- Closes the open top of a charging connector's grip, after the cable has been clamped inside.
- Datum: axis of the 10.5 mm cable, 0 at the nose end.
- Handle opening: its rim lies about 3 mm above the axis at 11 mm, 6 at 55 and 5 at 100, then on it from 108 to 126. Inside width 25.7 mm in front, 23 at 100 mm.
- Handle bosses: 6.2 mm, pairs 17 mm apart at 33, 68 and 102 mm, for 2.9 x 16 screws. Screws stand 60° to the axis, heads toward the nose; boss tops are 3 mm above the axis along the screws.
- Cable clamp at 50 mm: 21.6 mm wide, its screw heads up to 11.4 mm above the axis along the screws.
- Handle neck: 17 mm hole for the cores, square to the screws; its axis crosses the cable's at 11 mm.
- Cable boot: 16.6 mm neck at 123 to 126 mm; its 20.2 mm flange starts at 113.5 mm and has a flat parallel to the screws, which crosses the axis at 121.7 mm.
- A soft pad on top plugs the screw holes with 6.2 mm studs.
- Load: a car wheel, 5,000 N.
- Outdoors, IP54; 30,000 a year.

A car wheel decides the inside of this cover. A bare 2.5 mm skin would have to carry 5,000 N across the opening, so three pairs of posts pass the load straight to the handle's bosses. Each contact is 6.2 mm across less a 3.3 mm hole, 21.6 mm², which gives 5,000/(6 x 21.6) = 39 MPa if evenly shared. PC-ABS should just bear that. A 1.8 mm web joins each pair and arches over the cable with 0.25 mm of room.

The screw heads sit 6 mm above the bosses, which leaves 10 mm of a 16 mm screw in the handle.

Against water, a lip reaches 3 mm down inside the handle's wall, 0.15 mm clear of it, as far back as the last posts. The whole seam is bedded in sealant. 

The part is injection moulded and pulled along its screws, so the wells need no slides. The end wall is upright for the same reason, and it meets the boot's flat and stops it turning.

The part in CadQuery (millimetres):

```python
"""Grip cover. Screwed down on the handle's bosses; its lip laps inside the handle's wall, bedded in sealant.

Drawn in its place on the connector: 0 at the rim of the nose, z toward the car, y up along the screws.
The cable's axis starts at z = -97 and runs back from there, slanting 30 degrees toward -y.
"""

import cadquery as cq
from math import cos, hypot, radians, sin, tan

CABLE_D = 10.5
PLAY = 0.4
GATE_ROOM = 0.6  # for the stub that a gate leaves
BOSS_D = 6.2
CLAMP_X = 8.5
CLAMP_FOOT = 2
CLAMP_TOP = 8
CLAMP_TOOTH = 2.2
WALL = 3
COLLAR_Z = -38
MOUTH_Z = COLLAR_Z - GATE_ROOM  # the handle's front end
GRIP_Z = -97
GRIP_ANGLE = 30
GRIP_L = 126
BULKHEADS = (33, 68, 102)
TAIL_D = 16
TAIL_KEY_Z = -202.5
TAIL_SLOPE = 0.1
THROAT_Z, PORT_Y, PORT_D = -104, -5.5, 17  # the neck's wall and its hole for the cores
TROUGH = ((13.2, -106.5, 3), (13.3, -160, 0), (11, -216, 0))  # the hollow of the grip from above: x, z, radius
COVER_ROOM = ((11.1, -108.3, 2), (10.6, -160, 0), (9.1, -185, 0), (9.6, -186, 0),
              (9.6, TAIL_KEY_Z + 0.9, 0), (4, TAIL_KEY_Z + 0.9, 0), (2.5, TAIL_KEY_Z - 2, 0))  # the cover's
LIP_H = 3
LIP_GAP = 0.15
COVER_WELL = 6
HANDLE = [(MOUTH_Z, 0, 0, 35, 35, 28), (-50, 0, 0, 34.6, 34.6, 27.6), (-62, 0, 0, 33.9, 33.9, 27.2),
          (-74, 0, 0, 33, 33, 26.7), (-86, 0, 0, 31.6, 31.6, 26.2), (-93, -0.5, 1, 29, 29, 25.5),
          (-98, -2.5, 8, 22, 24.5, 24), (-107, -6, 18, 18.3, 22.3, 24), (-119, -11.5, 26, 16.8, 21, 26),
          (-133, -18.5, 30, 16.5, 20.7, 30), (-147, -26.5, 30, 16.5, 20.5, 30), (-161, -34.5, 30, 16.3, 20, 30),
          (-174, -42.5, 30, 15.9, 18.8, 30), (-186, -50, 30, 15.3, 17.2, 30), (-197, -57, 30, 14.5, 15.3, 30),
          (GRIP_Z - GRIP_L * cos(radians(GRIP_ANGLE)), -GRIP_L * sin(radians(GRIP_ANGLE)), GRIP_ANGLE, 13.5, 13.5, 30)]
UPPER_PANEL = ((-10, 32, 0), (9, 3, 4), (55, 6.5, 300), (105, 5, 8), (118, 34, 0))
COVER = (*UPPER_PANEL[:3], (100, 5.15, 0), (108, 0, 0), (130, 0, 0), (130, 34, 0))  # lets the core out
GRIP_SUNK = 0.5
GRIP = (cq.Location((0, 0, GRIP_Z), (1, 0, 0), -GRIP_ANGLE)
        * cq.Location((0, 0, 0), (0, 1, 0), 180))  # z runs down the grip
GRIP_BED = cq.Location((0, 0, -1), (1, 0, 0), GRIP_ANGLE)  # the cable runs aslant under the arches
GRIP_FRAMES = [GRIP * cq.Location((0, 0, z), (1, 0, 0), -90) * GRIP_BED.inverse for z in BULKHEADS]
COVER_SCREWS = [frame * cq.Location((x, 0, 0)) for frame in GRIP_FRAMES for x in (-CLAMP_X, CLAMP_X)]
GRIP_SIDE = cq.Plane(origin=(0, 0, 0), xDir=(0, 0, 1), normal=(-1, 0, 0))


def peg(d, z0, z1, draft=0.6):
    """A round post or hole, d across at z0, that narrows toward z1."""
    high = abs(z1 - z0)
    return cq.Solid.makeCone(d / 2, d / 2 - high * tan(radians(draft)), high,
                             cq.Vector(0, 0, z0), cq.Vector(0, 0, z1 - z0))


def rounded(corners):
    outline = cq.Wire.makePolygon([cq.Vector(x, y, 0) for x, y, _ in corners], close=True)
    face = cq.Face.makeFromWires(outline)
    for x, y, r in corners:
        if r:
            corner = min(face.Vertices(), key=lambda v: (v.Center() - cq.Vector(x, y, 0)).Length)
            face = face.fillet2D(r, [corner])
    return face


def grown(corners, by):
    """The corners of a counterclockwise outline, with its sides moved outward; sharp corners stay sharp."""
    moved = []
    for a, b, c in zip([corners[-1], *corners[:-1]], corners, [*corners[1:], corners[0]]):
        u = cq.Vector(b[1] - a[1], a[0] - b[0], 0).normalized()
        v = cq.Vector(c[1] - b[1], b[0] - c[0], 0).normalized()
        shift = (u + v) * (by / (1 + u.dot(v)))
        moved.append((b[0] + shift.x, b[1] + shift.y, b[2] + by if b[2] else 0))
    return moved


def handle_form(inset=0):
    """The handle as a solid, inset from its skin."""
    rows = [[u + share * (v - u) for u, v in zip(a, b)] for a, b in zip(HANDLE, HANDLE[1:]) for share in (0.25, 0.75)]
    rows, wires = [HANDLE[0], *rows, HANDLE[-1]], []
    for k, (z, y, tilt, wide, high, flat) in enumerate(rows):
        before, after = rows[max(k - 2, 0)], rows[min(k + 2, len(rows) - 1)]
        less = inset * hypot(1, (before[4] - after[4]) / (before[0] - after[0]))
        points = []
        for t in (radians(a) for a in range(-90, 270, 10)):
            oval = hypot(cos(t) / (wide - less), sin(t) / (high - less))
            r = (oval ** 30 + (max(sin(t) + 0.02 * abs(cos(t)), 0) / (flat - less)) ** 30) ** (-1 / 30)
            points.append(cq.Vector(r * cos(t), r * sin(t), 0))
        section = cq.Wire.assembleEdges([cq.Edge.makeSpline(points, periodic=True, parameters=list(range(37)))])
        wires.append(section.moved(cq.Location((0, y, z), (1, 0, 0), -tilt)))
    return cq.Solid.makeLoft(wires)


def panel(corners, reach=30):
    """The room of a grip panel, right across the handle; its two ends run on outward by reach."""
    ends = []
    for a, b in (corners[:2], corners[:-3:-1]):
        a, b = cq.Vector(a[0], a[1], 0), cq.Vector(b[0], b[1], 0)
        end = a + (a - b).normalized() * reach
        ends.append((end.x, end.y, 0))
    room = cq.Solid.extrudeLinear(rounded([ends[0], *corners[1:-1], ends[1]]), cq.Vector(0, 0, 2 * reach))
    return room.moved(GRIP * cq.Location(GRIP_SIDE) * cq.Location((0, 0, -reach)))


def trough(half=TROUGH, inset=0, draft=0.6):
    """The room from which the core of the grip, or of its cover, draws out."""
    half = [(x - inset, z - inset, r) for x, z, r in half]
    corners = [*[(-x, z, r) for x, z, r in half], *reversed(half)]
    high = 110
    if draft > 0:
        room = cq.Solid.extrudeLinear(rounded(corners), cq.Vector(0, 0, high), draft)
    else:  # a loft keeps the corners sharp as the room widens
        far = rounded(grown(corners, high * tan(radians(-draft)))).outerWire()
        room = cq.Solid.makeLoft([rounded(corners).outerWire(), far.moved(cq.Location((0, 0, high)))], True)
    return room.moved(cq.Location(cq.Plane(origin=(0, 30, 0), xDir=(1, 0, 0), normal=(0, -1, 0))))


def port():
    return peg(PORT_D, GRIP_Z, THROAT_Z - 6).moved(cq.Location((0, PORT_Y, 0)))


def tail_end(reach=20):
    """All behind the handle's end, which is a flat cone."""
    end = (
        cq.Workplane("XZ")
        .polyline([(0, 0), (reach, -reach * TAIL_SLOPE), (reach, 5), (0, 5)])
        .close()
        .revolve(360, (0, 0, 0), (0, 1, 0))
    )
    return end.val().moved(GRIP * cq.Location((0, 0, GRIP_L)))


def tail_hole():
    return cq.Solid.makeCylinder(TAIL_D / 2, 14).moved(GRIP * cq.Location((0, 0, GRIP_L - 12)))


def recessed(corners):
    """The handle as a solid, with the recess for one grip panel."""
    recess = cq.Workplane(obj=panel(corners)).cut(handle_form(GRIP_SUNK))
    return cq.Workplane(obj=handle_form()).cut(tail_end()).cut(recess)


def cover_arch():
    """A web over the cable, on two posts that stand on a pair of the handle's bosses: together they bear a car's wheel."""
    cable = cq.Solid.makeCylinder(CABLE_D / 2 + 0.25, 20, cq.Vector(0, -10, 0), cq.Vector(0, 1, 0))
    arch = (
        cq.Workplane("XY", origin=(0, 0, CLAMP_FOOT))
        .rect(2 * CLAMP_X, CLAMP_TOOTH - PLAY)
        .extrude(28, taper=-0.6)
        .cut(cable.moved(GRIP_BED))
    )
    for d, z in ((BOSS_D, CLAMP_FOOT), (COVER_WELL + 3, CLAMP_TOP - 2.5)):
        posts = (
            cq.Workplane("XY", origin=(0, 0, z))
            .rarray(2 * CLAMP_X + 6, 1, 2, 1)
            .slot2D(6 + d, d)
            .extrude(30 - z, taper=-0.6)
        )
        arch = arch.union(posts)
    return arch.val()


arches = [cover_arch().moved(frame) for frame in GRIP_FRAMES]

# the lip
lip_end = GRIP_FRAMES[-1].toTuple()[0][2] + 1.5
cover = cq.Workplane(obj=panel(COVER).moved(cq.Location((0, -LIP_H, 0)))).intersect(
    cq.Workplane("XY", origin=(0, 0, lip_end)).box(400, 400, 400, centered=(True, True, False))
)
for screw in COVER_SCREWS:
    cover = cover.cut(peg(BOSS_D + LIP_GAP, CLAMP_FOOT, -LIP_H).moved(screw))
for arch in arches:
    cover = cover.union(arch)
cover = cover.intersect(trough(inset=LIP_GAP))

# the panel, within the handle's skin
cover = cover.union(panel(COVER)).intersect(recessed(UPPER_PANEL))

# the hollow, around the arches
room = cq.Workplane(obj=trough(COVER_ROOM, draft=-0.6))
for arch in arches:
    room = room.cut(arch)
cover = cover.cut(room.intersect(handle_form(WALL)))

# the openings and the screws' wells
cover = cover.cut(port()).cut(tail_hole())
for screw in COVER_SCREWS:
    cover = cover.cut(peg(COVER_WELL, CLAMP_TOP, 30, -0.6).moved(screw))
    cover = cover.cut(peg(3.3, CLAMP_TOP, CLAMP_FOOT).moved(screw))

result = cover
```
